This shaft drives one track of a beach robot. Positions run outward from the inboard face of a worm reducer.

- Reducer: hollow shaft, bore 25, from -4.5 to 107.5, with a keyway for an 8 x 7 key. It must carry no track load and must not be loaded endwise.
- Two sealed ball bearings, 30 x 62 x 16, at 113 to 129 and 141 to 157, in one housing. They locate the shaft.
- Sprocket hub: bore 30, keyway for an 8 x 7 key, from 157 to 209. It is put on from outside and clamped endwise. The sprocket's middle is at 189.
- Torque 64 N m steady, 150 N m peak, both ways; track pull 1.75 kN at peak.
- Sand and salt outside the housing.
- 120 a year.

The bearings carry the track and the reducer only turns the shaft. So the shaft is 25 mm in the reducer, with a loose fit on its key, and steps up to 30 at 109 mm, 1.5 mm clear of the hollow shaft.

A 36 mm collar fills the gap between the bearings. A circlip in a groove holds the inner bearing against it. The hub clamps the outer bearing's inner ring, drawn up by an M12 screw in the shaft's end; the shaft stops at 207, 2 mm inside the hub, so the screw really clamps.

Torsion is worst at the 25 mm keyway. Taking 21 mm as sound, 150 N m gives 82 MPa. The key presses on 28 x 4 mm with 12 kN, or 107 MPa. Those loads reverse and come with shocks, hence 42CrMo4. The shaft is turned from both ends, its two keyways are milled, and zinc flake protects it. The two bearing seats are masked: 0.01 mm of zinc flake a side would treble their 0.01 mm of interference and make the bearings run tight.

CAD program (CadQuery, mm):

```python
"""Sprocket shaft. Its own two bearings locate it; it floats in the reducer's hollow shaft.
The solid starts at z = 0 on the reducer's inboard face; the constants count from the robot's middle, 311 further inboard."""

import cadquery as cq

PITCH = {3: 0.5, 4: 0.7, 5: 0.8, 6: 1, 8: 1.25, 10: 1.5, 12: 1.75, 16: 2}  # ISO 261
GRIP = 0.02
CHASSIS_X = 414  # outboard face of the reducer
TRACK_X = 500
AXLE_TAP = 24
DRIVE_BEARING = (30, 62, 16)
DRIVE_BEARING_X = (424, 452)
CIRCLIP, CIRCLIP_GROOVE = (35.6, 28.6, 1.5), 1.6  # DIN 471 for 30
HUB_END = 520
REDUCER_WIDTH = 103
REDUCER_HOLLOW = 112
REDUCER_BORE = 25
HUB_BORE, DRIVE_KEY, KEY_DEPTH = DRIVE_BEARING[0], (8, 3.3), 4  # DIN 6885: width, depth in the hub; depth in the shaft
REDUCER_X = CHASSIS_X - REDUCER_WIDTH / 2


def section(*points):
    """Half section to revolve about z, from corners (diameter, z) or (diameter, z, chamfer)."""
    spots, path = [cq.Vector(p[0] / 2, p[1]) for p in points], []
    for k, (point, spot) in enumerate(zip(points, spots)):
        if len(point) > 2:
            path += [spot + (spots[j % len(spots)] - spot).normalized() * point[2] for j in (k - 1, k + 1)]
        else:
            path.append(spot)
    return cq.Workplane("XZ").polyline(path).close()


def tap(d, depth):
    """Blind tapped hole, down from z = 0; the tap drill goes three pitches deeper."""
    core, floor = d - PITCH[d], depth + 3 * PITCH[d]
    hole = section((0, 0), (0, -floor - 0.3 * core), (core, -floor), (core, -depth), (d, -depth), (d, 0))
    return hole.revolve(360, (0, 0), (0, 1))


def key_seat(shaft_d, width, depth, length, z):
    """DIN 6885 keyway on the x side of a shaft along z."""
    return cq.Workplane("YZ", origin=(shaft_d / 2 - depth, 0, z)).slot2D(length, width, 90).extrude(shaft_d)


HUB_START = DRIVE_BEARING_X[1] + DRIVE_BEARING[2]
SHAFT_SPAN = (REDUCER_X - REDUCER_WIDTH / 2, HUB_END - 2)
SHAFT_SHOULDER = REDUCER_X + REDUCER_HOLLOW / 2 + 1.5
SHAFT_KEY, DRIVE_KEYS = 36, ((REDUCER_BORE, REDUCER_X), (DRIVE_BEARING[0], TRACK_X - 3))  # diameter, x

start, end = SHAFT_SPAN
slim, seat, collar = REDUCER_BORE - 0.03, DRIVE_BEARING[0] + GRIP / 2, DRIVE_BEARING_X[0] + DRIVE_BEARING[2]
groove = [(d, DRIVE_BEARING_X[0] - back) for d, back in ((seat, CIRCLIP_GROOVE), (CIRCLIP[1], CIRCLIP_GROOVE), (CIRCLIP[1], 0), (seat, 0))]
steps = [
    (0, start),
    (slim, start, 1),
    (slim, SHAFT_SHOULDER),
    (seat, SHAFT_SHOULDER, 0.3),
    *groove,
    (seat, collar),
    (36, collar),
    (36, DRIVE_BEARING_X[1]),
    (seat, DRIVE_BEARING_X[1]),
    (seat, HUB_START - 1),
    (HUB_BORE - 0.03, HUB_START),
    (HUB_BORE - 0.03, end, 1),
    (0, end),
]
shaft = section(*[(p[0], p[1] - start, *p[2:]) for p in steps]).revolve(360, (0, 0), (0, 1))
shaft = shaft.cut(tap(12, AXLE_TAP).translate((0, 0, end - start)))
for d, x in DRIVE_KEYS:
    shaft = shaft.cut(key_seat(d, DRIVE_KEY[0], KEY_DEPTH, SHAFT_KEY, x - start))

result = shaft
```
